Inside an electric pusher, a piston drives a hollow rod. Design the piece that fixes the rod to the piston.

All diameters are about the rod's axis.

- Rod: stainless tube, 25 mm outside, 19 inside. The joint is permanent. The drive screw runs inside the rod with a bush 18.6 mm across, so the rod's bore must stay clear.
- Piston: acetal, flat face, with four M5 screws on a 38 mm circle that stand out of it by 5 mm.
- Everything slides in a barrel 52 mm square inside. It guides the piston, but the piece must not touch it.
- At full stroke the piece lands on a rubber ring, 32 mm inside and 46 outside, which surrounds the rod.
- The working push is 300 N. Against the end stop the motor could reach 2.2 kN.
- The piston already keeps the rod from turning.
- 12 a year.

The rod is stainless and has to be welded, so the flange is 304 too: a laser-cut disc, drilled and tapped, with the rod TIG welded into it.

It is 50 mm across. That covers the whole rubber ring at the end of the stroke and still leaves 1 mm to the barrel on each side. The 25.2 mm bore lets the rod pass through to the piston's face. It does not square the rod: 0.2 mm of play over 6 mm lets it lean by about 1.9°. So disc and rod end stand on a flat steel plate, and the rod is clamped square to it for welding, away from the acetal piston, which would melt. A weld on the front must stay within 3.5 mm of the rod, or it would meet the rubber.

The thickness is 6 mm. The screws fill 5 mm of thread, one diameter, and their tips stay below the surface. At the end stop the piston presses straight on the disc, so the 2.2 kN does not pass through the screws. About 3.5 mm of metal remains outside the threads and 3.9 inside.

The part in FreeCAD (millimetres):

```python
"""Rod flange."""

import math

import FreeCAD as App
import Part
from FreeCAD import Vector

NUT_PCD = 38
ROD_D = 25
ROD_FLANGE_T = 6
UP = Vector(0, 0, 1)


def sin(angle):
    return math.sin(math.radians(angle))


def cos(angle):
    return math.cos(math.radians(angle))


def circle(pcd, count, start=45):
    return [(pcd / 2 * cos(start + k * 360 / count), pcd / 2 * sin(start + k * 360 / count)) for k in range(count)]


def bosses(points, along, d, length):
    return [Part.makeCylinder(d / 2, length, Vector(*p), along) for p in points]


def holes(shape, points, along, d, depth):
    return shape.cut(bosses(points, along, d, depth))


part = bosses([(0, 0, 0)], UP, 50, ROD_FLANGE_T)[0]
part = holes(part, [(0, 0, 0)], UP, ROD_D + 0.2, ROD_FLANGE_T)
part = holes(part, [(x, y, 0) for x, y in circle(NUT_PCD, 4)], UP, 5, ROD_FLANGE_T)

result = part
Part.show(result)
```
